A spring balancer's lower eye swings on this pin in a forked bracket. From the fork's middle, the outer lug reaches from 21 to 35 mm out and the inner one from 21 to 34 mm; they share a 30 mm bore. The eye's ball, 37 mm wide with a 30 mm bore, sits between them. The outer lug's face is milled flat, about 60 mm across, and may be tapped; behind the inner lug there is little room for a tool. The balancer pulls with up to 3 kN while it swings, and the pin must neither turn nor work out. Each robot has two, so the yearly need is 120.

With no room for a tool behind the inner lug, the pin has to be held wholly from outside. I give it a flat head, 58 mm across and 6 mm thick, with two 6.6 mm holes on a 44 mm circle. M6 screws through them into the lug stop it both turning and sliding.

The shank is 29.96 mm, an easy sliding fit in the 30 mm bores, and 72 mm long. It passes right through both lugs and shows 3 mm beyond the inner one, so the whole of each bore bears.

Bending is slight. As a beam between the lugs' middles, 56 mm apart, it takes 3 kN × 56 / 4 = 42 N m, about 16 MPa. The 30 mm comes from the eye and not from strength. It is turned from 42CrMo4 bar and parted off, and the head is drilled in a jig.

The part in CadQuery (millimetres):

```python
"""Clevis bolt. z = 0 is the head's seat on the outer lug's face, 35 mm from the fork's middle, and z points outward."""

import cadquery as cq

SLIP = 0.04
CLEARANCE = {3: 3.4, 4: 4.5, 6: 6.6, 8: 9, 10: 11, 12: 13.5, 16: 17.5, 20: 22}
CLEVIS_HALF = 35
ROD_END_BORE = 30
EDGE = 0.8

head = (
    cq.Workplane("XY")
    .circle(58 / 2)
    .extrude(6)
    .edges("%CIRCLE")
    .chamfer(EDGE)
    .faces(">Z")
    .workplane(origin=(0, 0, 6))
    .polarArray(44 / 2, 90, 360, 2)
    .hole(CLEARANCE[6])
)

shank = (
    cq.Workplane("XY")
    .circle((ROD_END_BORE - SLIP) / 2)
    .extrude(-2 * CLEVIS_HALF - 2)
    .faces("<Z")
    .edges()
    .chamfer(EDGE)
)

result = head.union(shank)
```
